- The gilt front behind a carriage clock's glass. It carries the dial and hides the movement.
- Datum: dial centre, y up.
- Floor at y = −111, ceiling at 58. Corner columns, 3.8 mm in front, have their inner edges at x = ±57.
- Four posts take countersunk M2 screws, heads 4.5 mm, at (±42, −107) and (±24, 52). One more such screw, under the dial at (33, −21), holds a spring behind.
- The dial, 90 mm, is held by four M1.6 screws on a 42.5 mm radius at 0, 90, 180 and 270°; they reach 1.5 mm in.
- An 8.1 mm collet turns at the centre. A 10.04 mm bush presses in at (0, −51).
- Date marks pass close behind (0, −74).
- A selector pin, 2 mm with a 1.5 mm neck at the mask, swings on a 27 mm radius about (−23, 22.5), stopping at 147, 167 and 187°.
- 60 a year.

Hiding the works sets the outline. At 116 mm wide the plate reaches 1 mm behind each column, and at 168 high it clears floor and ceiling by 0.5.

It is 1.5 mm thick, which gives the M1.6 dial screws four threads and sinks the M2 heads flush, so the dial lies flat over the one beneath it.

The selector pin's 2 mm tip can't pass the 1.7 mm slot that guides its neck. A 2.5 mm eye at each stop lets it through on assembly, and marks the three settings too.

The date window is 4 mm square, with a 0.3 mm land at the back and a 45 degree bevel to the front, so a mark can be read from the side. The centre hole is 8.2 mm, and the bush presses into 10 mm.

C360 brass cuts cleanly under a ball cutter, which runs diagonal lines 1.4 mm apart and 0.12 deep across the face before gilding.

The model, in FreeCAD:

```python
"""Mask."""

from math import cos, radians, sin, sqrt
import FreeCAD as App
import Part
from FreeCAD import Vector


def polar(r, angle):
    return r * cos(radians(angle)), r * sin(radians(angle))


LEDGE_T = 2
FOOT_H = 10
FRAME_H = 20
BASE_Z = FOOT_H + LEDGE_T
DECK_Z = BASE_Z + FRAME_H
DIMPLE_R = 1.25
DIAL_Z = 143
PLATE_TOP = 57
PLATE_BOTTOM = DECK_Z - DIAL_Z
POST_D = 8
POSTS = [(sx * x, y) for x, y in ((42, PLATE_BOTTOM + POST_D / 2), (24, 52)) for sx in (-1, 1)]
CENTRE, BARREL = (0, 0), (0, -51)
MASK_W = 116
MASK_T = 1.5
ALARM_COLLET = 8.1
DIAL_SCREWS = [polar(42.5, a) for a in range(0, 360, 90)]
MASK_SINK = 4.5
MASK_PITCH, TURNING_DEEP = 1.4, 0.12
DATE_R = 23
WINDOW = 4
BUSH_D = 10
JUMPER_SCREW = (33, -21)
SELECTOR, SELECTOR_R, SELECTOR_WAY, SELECTOR_STEP = (-23, 22.5), 27, 187, 20


def mask_lines():
    """Diagonal lines, each from edge to edge."""
    x, low, high = MASK_W / 2 + 1, PLATE_BOTTOM, PLATE_TOP + 1.5
    lines = [(low - x + k * MASK_PITCH * sqrt(2)) for k in range(2, round((high - low + 2 * x) / MASK_PITCH / sqrt(2)) - 1)]
    return [((max(-x, c - high), min(high, c + x)), (min(x, c - low), max(low, c - x))) for c in lines]


def selector_slot():
    """Arc slot with a round stop at each selector position."""
    angles = [SELECTOR_WAY - k * SELECTOR_STEP for k in (2, 1, 0)]
    inner, outer = [
        [Vector(*polar(r, a), 0) for a in angles]
        for r in (SELECTOR_R - 1.7 / 2, SELECTOR_R + 1.7 / 2)
    ]
    outline = Part.Wire([
        Part.Arc(*outer).toShape(),
        Part.LineSegment(outer[2], inner[2]).toShape(),
        Part.Arc(inner[2], inner[1], inner[0]).toShape(),
        Part.LineSegment(inner[0], outer[0]).toShape(),
    ])
    slot = Part.Face(outline).extrude(Vector(0, 0, MASK_T))
    stops = [Part.makeCylinder(1.25, MASK_T, Vector(*polar(SELECTOR_R, a), 0)) for a in angles]
    slot = slot.multiFuse(stops).removeSplitter()
    slot.translate(Vector(*SELECTOR, 0))
    return slot


def hole(point, diameter):
    return Part.makeCylinder(diameter / 2, MASK_T, Vector(*point, 0))


window_y = BARREL[1] - DATE_R
window = Part.makeBox(WINDOW, WINDOW, MASK_T, Vector(-WINDOW / 2, window_y - WINDOW / 2, 0))
window = window.makeFillet(0.55, [
    e for e in window.Edges
    if abs(e.Vertexes[0].Z - e.Vertexes[-1].Z) > MASK_T / 2
])

# Plate with the date window, bevelled from 0.3 above the back
piece = Part.makeBox(
    MASK_W, PLATE_TOP - PLATE_BOTTOM, MASK_T,
    Vector(-MASK_W / 2, PLATE_BOTTOM + 0.5, 0),
).cut(window)
rim = [
    e for e in piece.Edges
    if abs(e.CenterOfMass.x) < WINDOW
    and abs(e.CenterOfMass.y - window_y) < WINDOW
    and e.CenterOfMass.z > MASK_T - 0.1
]
piece = piece.makeChamfer(MASK_T - 0.3, rim)
piece = piece.cut(selector_slot())

holes = [hole(CENTRE, ALARM_COLLET + 0.1), hole(BARREL, BUSH_D)]
holes += [hole(p, 1.6) for p in DIAL_SCREWS]
for p in [*POSTS, JUMPER_SCREW]:
    sink = Part.makeCone(MASK_SINK / 2, 0, MASK_SINK / 2, Vector(*p, MASK_T), Vector(0, 0, -1))
    holes.append(hole(p, 2.2).fuse(sink))
piece = piece.cut(holes).removeSplitter()

# Shallow turned lines across the front
lift = MASK_T + DIMPLE_R - TURNING_DEEP
grooves = []
for a, b in mask_lines():
    start, end = Vector(*a, lift), Vector(*b, lift)
    grooves.append(Part.makeCylinder(DIMPLE_R, (end - start).Length, start, end - start))

result = piece.cut(grooves)
Part.show(result)
```
